Inside a luggage scale, a weighing beam reaches out over the hook, and this part holds its fixed end and hands the load to the plastic handle. Distances run along the handle from the hook's axis. The beam is 10 mm wide; its heel rests here from 17 to 35.5 mm and has M4 threads at 20.5 and 31.5 mm, for screws from below. The hook pulls on the beam with 490 N at zero. The handle offers a collar 11.4 mm across at zero, cross ribs at -10, 0, 14 and 39.5 mm, and holes for 2.2 mm tapping screws at -10 and 39.5 mm. The 3.6 mm hook stem passes through and sways 0.4 mm. Free room is -22 to 55 mm in length, 24 mm in width and 14 mm in height. The yearly quantity is 300,000.

The beam's heel tries to tip the plate with 490 x 17 = 8,330 N·mm. A flat strip 1.5 mm thick and 18.5 mm wide would see 1,200 MPa. As a channel of the same width, 8.75 mm high, the sheet sees about 160 MPa, under half the yield of S355 steel.

The plate is pierced, trimmed and bent in a progressive die and zinc plated. It runs from -14 to 43.5 mm, so it reaches both tapping screws and rests on all four ribs. The flanges are full height from 2 to 28 mm, where the moment is, and fall to 5.75 mm at the ends.

The floor is flat over 11 mm, so the beam sits clear of the bends. The beam's holes are a close 4.2 mm, to keep it in line with the hook, while the stem gets 7 mm and stays more than 1 mm clear as it sways.

The part in CadQuery (millimetres):

```python
"""Backing plate. A channel that takes the beam's moment, and spreads the load over the shell's ribs."""

import cadquery as cq

WIDTH = 32
CLEAR_D = 2.5
BEAM_SCREWS_X = (20.5, 31.5)
PLATE_X = (-14, 43.5)
PLATE_T = 1.5
PLATE_FLAT = 11
PLATE_R = 2.25
FLANGE_H, FLANGE_END_H, FLANGE_X, PLATE_SCREWS = 5, 2, (2, 28), [(-10, 0), (39.5, 0)]
STEM_HOLE_D = 7
BEAM_HOLE_D = 4.2

inner = PLATE_FLAT / 2 + PLATE_R
outer = inner + PLATE_T
low = PLATE_T + PLATE_R

channel = (
    cq.Workplane("YZ", origin=(PLATE_X[0], 0, 0))
    .moveTo(-outer, low + FLANGE_H)
    .lineTo(-outer, low)
    .tangentArcPoint((-PLATE_FLAT / 2, 0), relative=False)
    .lineTo(PLATE_FLAT / 2, 0)
    .tangentArcPoint((outer, low), relative=False)
    .lineTo(outer, low + FLANGE_H)
    .lineTo(inner, low + FLANGE_H)
    .lineTo(inner, low)
    .tangentArcPoint((PLATE_FLAT / 2, PLATE_T), relative=False)
    .lineTo(-PLATE_FLAT / 2, PLATE_T)
    .tangentArcPoint((-inner, low), relative=False)
    .lineTo(-inner, low + FLANGE_H)
    .close()
    .extrude(PLATE_X[1] - PLATE_X[0])
)

# the flanges fall toward the ends
outline = (
    cq.Workplane("XZ")
    .polyline([
        (PLATE_X[0], 0),
        (PLATE_X[1], 0),
        (PLATE_X[1], low + FLANGE_END_H),
        (FLANGE_X[1], low + FLANGE_H),
        (FLANGE_X[0], low + FLANGE_H),
        (PLATE_X[0], low + FLANGE_END_H),
    ])
    .close()
    .extrude(WIDTH, both=True)
)

plate = (
    channel.intersect(outline)
    .copyWorkplane(cq.Workplane("XY", origin=(0, 0, PLATE_T)))
    .pushPoints(PLATE_SCREWS)
    .hole(CLEAR_D)
    .pushPoints([(x, 0) for x in BEAM_SCREWS_X])
    .hole(BEAM_HOLE_D)
    .pushPoints([(0, 0)])
    .hole(STEM_HOLE_D)
)

result = plate
```
